Four atomisers hang under the arms of a spraying drone, each on a rod. We need the clamp that joins rod to arm. It goes on after the arm is complete. We make 1,200 such joints a year.

The datum is the crossing of the two axes, which meet at right angles. The arm is a 40 mm aluminium tube. The rod wears a soft sleeve, 28 mm outside, from 26 to 64 mm below the datum. A cross hole for an M4 bolt runs through rod and sleeve at 48 mm. Inside the rod, the atomiser's lead and its 8 mm hose pass this bolt, one on each side, and the hose clears it by only 0.2 mm. The rod's top enters a hole in the arm's underside, which keeps it from swinging round the tube.

Rod and atomiser weigh about 0.5 kg, with the weight centred some 280 mm below the datum, and see 5 g bumps and steady vibration. The motor mount begins 25 mm outboard of the datum, and the guard under it 20 mm. Pesticide drips on everything here.

Splitting the tee through both axes gives two halves that fit from either side. With the bolts on the centre plane, both halves are the same piece, so one mould makes all 2,400. Glass-filled nylon is stiff and doesn't corrode. A 5 g bump makes 25 N of 0.5 kg, or 7 N m at the datum if it comes from the side; a shake test must confirm the grip.

Each half wraps the 40 mm tube over about 36 mm of length and follows the rod down to 62 mm, with 3 mm walls. The parting face is cut back by 0.5 mm. The halves therefore stay 1 mm apart, and the bolts squeeze tube and sleeve instead of plastic on plastic.

One M4 bolt sits on an ear 28 mm above the datum. The other passes through the rod at 48 mm below, so the rod can't drop even if the grip loosens. The bolt holes are moulded in, and narrow from 4.9 mm at the parting face to 4.6 mm under the rod bolt's head. The end faces taper by 3°, and everything opens toward the parting face, so the mould needs no slides.

CAD program (FreeCAD, mm):

```python
"""One half of the rod clamp, parting face down. The origin is the brief's datum; the arm lies along x, and the rod leaves toward -y."""

import FreeCAD as App
import Part
from FreeCAD import Vector
from math import radians, tan

UP, DOWN = Vector(0, 0, 1), Vector(0, 0, -1)
CLEAR = {3: 3.4, 4: 4.5, 5: 5.5, 6: 6.6}

TUBE_D = 40
ROD_SLEEVE_D = 28
ROD_CLAMP_LOW, ROD_BOLT_Z = -62, -48
TEE_WALL = 3
TEE_GAP = 0.5


def peg(at, z0, z1, d, draft=1):
    """A round boss or core pin, d across at z0, which narrows toward z1 by its draft."""
    far = d / 2 - abs(z1 - z0) * tan(radians(draft))
    return Part.makeCone(d / 2, far, abs(z1 - z0), Vector(*at, z0), UP if z1 > z0 else DOWN)


def rounded_rectangle(at, z, length, width, radius):
    x, y = length / 2 - radius, width / 2 - radius
    corners = [(x, y, 0), (-x, y, 90), (-x, -y, 180), (x, -y, 270)]
    arcs = [Part.makeCircle(radius, Vector(at[0] + cx, at[1] + cy, z), UP, a, a + 90) for cx, cy, a in corners]
    edges = []
    for arc, following in zip(arcs, arcs[1:] + arcs[:1]):
        start = arc.valueAt(arc.LastParameter)
        end = following.valueAt(following.FirstParameter)
        edges += [arc, Part.makeLine(start, end)]
    return Part.Wire(edges)


def pad(at, z0, z1, length, width, radius, draft=1):
    """A block with round corners, of this size at z0, which narrows toward z1 by its draft."""
    wires = []
    for z in (z0, z1):
        less = abs(z - z0) * tan(radians(draft))
        wires.append(rounded_rectangle(at, z, length - 2 * less, width - 2 * less, radius))
    return Part.makeLoft(wires, True, True)


def along_run(d):
    return Part.makeCylinder(d / 2, 120, Vector(60, 0, 0), Vector(-1, 0, 0))


def along_branch(d):
    return Part.makeCylinder(d / 2, 100, Vector(0, 0, 0), Vector(0, -1, 0))


# Lengths from the crossing
half, reach, ear = 18, -ROD_CLAMP_LOW, 28

# Where the bolts bear: one on the ear, one through the branch
ear_seat = Vector(0, ear, 4.5)
branch_seat = Vector(0, ROD_BOLT_Z, ROD_SLEEVE_D / 2 + TEE_WALL + 0.5)

run = along_run(TUBE_D + 2 * TEE_WALL).common(pad((0, 0), -1, 30, 2 * half, 60, 0.5, 3))
branch = along_branch(ROD_SLEEVE_D + 2 * TEE_WALL).common(pad((0, 0), -1, 30, 60, 2 * reach, 0.5, 3))
ear_pad = pad((ear_seat.x, ear_seat.y - 3), 0, ear_seat.z, 20, 17, 4, 2)
boss = peg((branch_seat.x, branch_seat.y), branch_seat.z / 2, branch_seat.z, 11, 3)

part = run.multiFuse([branch, ear_pad, boss]).removeSplitter()
part = part.common(Part.makeBox(200, 200, 50, Vector(-100, -100, TEE_GAP)))
part = part.cut(along_run(TUBE_D)).cut(along_branch(ROD_SLEEVE_D))
for seat in (ear_seat, branch_seat):
    part = part.cut(peg((seat.x, seat.y), 0, 20, CLEAR[4] + 0.4, 0.5))

result = part.removeSplitter()
Part.show(result)
```
